Lower half of a 7 g sensor pod that users push into a drone's roof and pull off by hand, again and again. Datum: a point on the pod's split plane; x left, y aft, z up.

The upper half meets it at z = 0, on an outline 33 mm long (y -22 to 11) and about 27 wide. Half-round light ports, 2.6 mm wide, face both sides at y = 0.8. The open ends each take a window.

A board, 22 x 27.8 mm and centred on y = -5.5, rests at z = -1.6 with screws from below at (±6.5, -11). Its plug, 8 x 2 mm, runs down at y = -1.

The roof has a socket centred on y = 1, 7 mm deep, floor at z = -19.3. It is 15.2 x 10.7 mm at the floor and widens upward by 1° a side. Its front and rear walls have catches 6 mm wide and 1.6 high from the floor. A rib 1.2 mm wide and 6.2 high stands at the middle of its left wall.

Make it for 100,000 pods a year.

Repeated plugging by hand settles the neck. It is a 15 x 10.5 mm tube that fits the socket with 0.1 mm a side. Slits free a tab in its front wall and one in its rear wall, each 5 mm wide, 11 mm long and 1.1 mm thick. The barbs stand out 0.6 mm, 0.5 mm of it beyond the play, and their crests lie 10 mm from the tabs' roots, so a tab strains by 1.5 x 1.1 x 0.5/10² = 0.8% as it passes. ABS bears about 1.8% once, but only some 1.1% again and again. Tabs 8 mm long would already have their roots clear of the roof, but would strain by 1.5 x 1.1 x 0.5/7² = 1.7%, half as much again as they may, so the slits run 3 mm further up, to z = -8.3. The barbs' backs slope at 45°, so a firm pull releases them: each tab presses with about 2200 x 5 x 1.1³ x 0.5/(4 x 10³) = 1.8 N, and with friction of 0.3 the two let go at some 7 N, a hundred times the pod's weight.

A slot 2.2 mm wide in the left wall clears the socket's rib. Turned round, the neck has no slot there and stops.

The piece is injection moulded. The split plane runs through the ports, so they need no slides; only the two barbs do.

Two bosses with sunk screw heads carry the board ahead of its middle, and two short ribs support it further aft. A groove inside each open end holds its window.

CAD program (FreeCAD, mm):

```python
"""Pod bottom."""

import math

import FreeCAD as App
import Part
from FreeCAD import Vector

WALL, THIN, RIB = 1.1, 1.0, 1.1
DRAFT, SHUT_OFF = 1, 3  # degrees: on walls, and where the halves of a mould close on each other
SMALL = dict(clear=1.7, well=3.2)
POD_CORE, POD_R = 7.4, 5.7  # half the flat, and the radius of the round sides
POD_ROWS = [(-22, POD_R, POD_R), (1.5, 6.3, 7), (11, POD_R, POD_R)]  # y, how far the side and the shoulder stand out
POD_LIP, POD_RIM = 1.6, 0.8  # the lip round a window is bevelled out to the rim
NECK, NECK_Y, NECK_R, NECK_END = (15, 10.5), 1, 2.5, -19.3  # it stands 7 deep in its seat
NECK_KEY_W, NECK_KEY_H = 1.2, 6.2  # a rib in the seat stops a reversed pod before its pins touch
NECK_TAB, NECK_SLIT, NECK_TAB_ROOT, NECK_BARB, NECK_BARB_H = 5, 2, -8.3, 0.6, 1.6  # two snap tabs in the neck: width, slits, root (10 above the barbs' crests, so that they bear repeated bending), and their barbs
PORT_D, PORT_BORE, PORT_X, PORT_Y = 5.2, 2.6, 14.9, 0.8
POD_BOARD = (22, 27.8, 0.8)
POD_BOARD_TOP = -0.8
POD_SCREWS = [(6.5, -11), (-6.5, -11)]


def inset(size, by):
    """The size of a rectangle moved inward on all sides."""
    return size[0] - 2 * by, size[1] - 2 * by


def outline(at, size, level=0, r=0):
    """A rectangle round its centre, with corners of radius r."""
    x, y = size[0] / 2 - r, size[1] / 2 - r
    corners = []
    for u, v, turn in ((-x, -y, 180), (x, -y, 270), (x, y, 0), (-x, y, 90)):
        angles = [math.radians(turn + a) for a in (0, 45, 90)]
        corners.append([Vector(at[0] + u + r * math.cos(a), at[1] + v + r * math.sin(a), level) for a in angles])
    if not r:
        points = [c[0] for c in corners]
        return Part.makePolygon(points + points[:1])
    edges = []
    for corner, following in zip(corners, corners[1:] + corners[:1]):
        edges += [Part.Arc(*corner).toShape(), Part.makeLine(corner[2], following[0])]
    return Part.Wire(edges)


def tapered(at, size, start, end, draft=DRAFT, r=0):
    """The outline at level start, drawn to level end; it shrinks on the way by the draft."""
    lean = abs(end - start) * math.tan(math.radians(draft))
    return Part.makeLoft([outline(at, size, start, r), outline(at, inset(size, lean), end, r)], True, True)


def peg(at, start, end, d, draft=DRAFT):
    """A round boss or core pin, d across at level start; it shrinks on the way to level end by the draft."""
    length = abs(end - start)
    base, way = Vector(at[0], at[1], start), Vector(0, 0, math.copysign(1, end - start))
    if not draft:
        return Part.makeCylinder(d / 2, length, base, way)
    return Part.makeCone(d / 2, d / 2 - length * math.tan(math.radians(draft)), length, base, way)


def pair(solid):
    return [solid, solid.mirror(Vector(0, 0, 0), Vector(1, 0, 0))]


def well(at, seat, mouth, screw):
    """Counterbore and clearance hole for a screw whose head bears at level seat."""
    way = math.copysign(1, seat - mouth)
    return peg(at, seat, mouth, screw["well"], -DRAFT).fuse(peg(at, seat - way * 0.1, seat + way * (WALL + 0.2), screw["clear"], 0))


def neck_ends():
    """The front and rear faces of the pod's neck: y in the pod, and the way that each faces."""
    return [(NECK_Y + way * NECK[1] / 2, way) for way in (-1, 1)]


def stadium(y, wide, high, by):
    """The pod's section at y, moved in by so much: round sides, with a level top that may stand higher than the bottom is deep."""
    edges = []
    for s in (1, -1):
        points = [Vector(s * POD_CORE, y, by - POD_R), Vector(s * (POD_CORE + wide - by), y, 0), Vector(s * POD_CORE, y, high - by)][::s]
        corners = [Vector(points[1].x, y, p.z) for p in points[::2]]
        for a, c, b in zip(points, corners, points[1:]):
            curve = Part.BezierCurve()
            curve.setPoles([a, c, b])
            curve.setWeight(2, math.sqrt(0.5))
            edges.append(curve.toShape())
        edges.append(Part.makeLine(points[2], Vector(-points[2].x, y, points[2].z)))
    return Part.Wire(edges)


def pod_body(wall=0.0):
    sections = [stadium(y + wall * end, wide, high, wall) for (y, wide, high), end in zip(POD_ROWS, (1, 0, -1))]
    body = Part.makeLoft(sections, True, True)
    neck = tapered((0, NECK_Y), inset(NECK, wall), NECK_END + wall, -3, -DRAFT, NECK_R - wall)
    return body.fuse(neck).removeSplitter()


def pod_ends():
    """Each end of the pod: its y, and the way that it faces."""
    return (POD_ROWS[0][0], -1), (POD_ROWS[-1][0], 1)


def pod_end_section(y, by):
    """The pod's end section at y, moved in by so much."""
    r = POD_R - by
    right = [Vector(POD_CORE, y, -r), Vector(POD_CORE + r, y, 0), Vector(POD_CORE, y, r)]
    left = [Vector(-POD_CORE, y, r), Vector(-POD_CORE - r, y, 0), Vector(-POD_CORE, y, -r)]
    return Part.Wire([
        Part.Arc(*right).toShape(),
        Part.makeLine(right[2], left[0]),
        Part.Arc(*left).toShape(),
        Part.makeLine(left[2], right[0]),
    ])


def pod_end_plate(y0, y1, by):
    """A plate of the pod's end section, moved in by so much."""
    return Part.Face(pod_end_section(y0, by)).extrude(Vector(0, y1 - y0, 0))


def pod_mouth(y, way):
    """The opening in one end of the pod, with the bevel of its lip."""
    run = (POD_LIP - POD_RIM) / 0.5
    steps = ((0.2, POD_RIM - 0.2 * run), (-0.5, POD_LIP), (-5, POD_LIP))
    return Part.makeLoft([pod_end_section(y + way * out, by) for out, by in steps], True, True)


def pod_ports():
    """The openings through which the emitters look: to both sides, ahead and behind."""
    bore = Part.makeCylinder(PORT_BORE / 2, 2 * (PORT_X + 1), Vector(-PORT_X - 1, PORT_Y, 0), Vector(1, 0, 0))
    return [bore, *(pod_mouth(y, way) for y, way in pod_ends())]


def pod_shell():
    profile = [(12.7, PORT_D / 2 + 0.2), (PORT_X - 0.4, PORT_D / 2), (PORT_X - 0.05, PORT_D / 2 - 0.4), (PORT_X, 0)]  # x, radius
    bosses = []
    for (x0, r0), (x1, r1) in zip(profile, profile[1:]):
        bosses += pair(Part.makeCone(r0, r1, x1 - x0, Vector(x0, PORT_Y, 0), Vector(1, 0, 0)))
    shell = pod_body().multiFuse(bosses).removeSplitter()
    shell = shell.cut(pod_body(WALL))
    # a groove between rim and rib holds each window
    plates = [pod_end_plate(y - way * (WALL + 1.2), y - way * (WALL + 2.1), 0.4) for y, way in pod_ends()]
    shell = shell.multiFuse(plates).removeSplitter()
    for port in pod_ports():
        shell = shell.cut(port)
    return shell


def pod_openings():
    """What the cavity forms in the pod's bottom: screw wells, the neck's mouth, the slits beside its tabs, and its keyway."""
    wells = [well(p, POD_BOARD_TOP - POD_BOARD[2] - THIN, -9, SMALL) for p in POD_SCREWS]
    slits = [
        tapered((x, y - way * WALL / 2), (NECK_SLIT, WALL + 2), NECK_END - 0.1, NECK_TAB_ROOT, SHUT_OFF)
        for y, way in neck_ends()
        for x in (-(NECK_TAB + NECK_SLIT) / 2, (NECK_TAB + NECK_SLIT) / 2)
    ]
    mouth = Part.Face(outline((0, NECK_Y), inset(NECK, WALL + 0.03), NECK_END - 1, NECK_R - WALL)).extrude(Vector(0, 0, WALL + 1.01))
    keyway = tapered((NECK[0] / 2 - WALL / 2, NECK_Y), (WALL + 2, NECK_KEY_W + 1), NECK_END - 0.1, NECK_END + NECK_KEY_H + 0.5, SHUT_OFF)
    return [*wells, mouth, *slits, keyway]


inside = [peg(p, POD_BOARD_TOP - POD_BOARD[2], -9, SMALL["well"] + 2 * THIN, -DRAFT) for p in POD_SCREWS]
inside += pair(tapered((12.25, 4.5 + RIB / 2), (5.5, RIB), POD_BOARD_TOP - POD_BOARD[2], -9, -0.5))
core = pod_body(WALL / 2)
inside = [solid.common(core) for solid in inside]

bottom = pod_shell().common(Part.makeBox(300, 300, 20, Vector(-150, -150, -20)))
barbs = []
for y, way in neck_ends():  # barbs with a lead-in and a 45 degree back
    barb = [(-0.3, 0), (0, 0), (NECK_BARB, NECK_BARB_H - NECK_BARB - 0.15), (NECK_BARB, NECK_BARB_H - NECK_BARB), (-0.3, NECK_BARB_H + 0.3)]
    points = [Vector(-NECK_TAB / 2, y + way * u, NECK_END + v) for u, v in barb]
    barbs.append(Part.Face(Part.makePolygon(points + points[:1])).extrude(Vector(NECK_TAB, 0, 0)))
bottom = bottom.multiFuse(inside + barbs).removeSplitter()
for opening in pod_openings():
    bottom = bottom.cut(opening)

result = bottom.removeSplitter()
Part.show(result)
```
